- Needed: 50 a year, for the equipment bay of a drone that flies in its own spray (IP54).
- The part closes the joint between the bay's floor plate and its walls, all the way round.
- Datum: centre of the bay, top of the floor plate.
- Walls: four beams with inner faces 151.95 mm from the centre, each straight for 115 mm to either side of its middle. Flat 45° faces join them at the corners.
- At these corners the floor plate stops about 0.7 mm short of the wall. Along the beams it runs on underneath.
- Fuse holders stand on the floor with their sides at 147 mm from the centre.
- The floor goes in from below with the seal already on it, and may come off for repair.

The leak paths are the 0.7 mm gaps at the corners and the plain metal joint under the beams. A soft ring in the angle between floor and wall covers both.

I cut it from 6 mm closed-cell foam sheet by laser, in one piece, so there is no butt joint to leak. It is bonded to the floor plate by an unbroken line of glue along its inner 2 mm only, and comes away with it.

Its outside is 2 mm larger than the bay on every face, corners included, so the walls squeeze it sideways once it is between them. It does not get there by itself: along the beams the outer 2 mm lie on the plate that runs on underneath, and would be pinched there and hold the floor off. So the rest of the ring's width stays free of glue, and is tucked inside the beams with a thin blunt blade before the floor is drawn up the last few millimetres. The straight sides are 6 mm wide. Squeezed, they stand 4 mm into the bay and end at 147.95 mm, which leaves about 1 mm beside the fuse holders. A strip 1 mm wider would touch them. At the corners nothing is in the way, and the ring is 8.5 mm wide where the gap is.

The model, in OpenSCAD:

```openscad
// Belly seal.

$fn = 96;

FRAME = 171;  // centre to the middle of a beam
BEAM_W = 38.1;
BEAM_L = 230;
FOAM_T = 6;
FOAM_SQUEEZE = 2;
eps = 0.01;

width = FOAM_T - FOAM_SQUEEZE;

module octagon(inset) {
    side = FRAME - BEAM_W / 2 - inset;
    corner = BEAM_L / 2 - inset * (inset > 0 ? 1.3 : 0.4);
    polygon([
        [corner, -side], [side, -corner], [side, corner], [corner, side],
        [-corner, side], [-side, corner], [-side, -corner], [-corner, -side]
    ]);
}

module seal() {
    difference() {
        linear_extrude(height = FOAM_T)
            octagon(-FOAM_SQUEEZE);
        translate([0, 0, -eps])
            linear_extrude(height = FOAM_T + 2 * eps)
                octagon(width);
    }
}

seal();
```
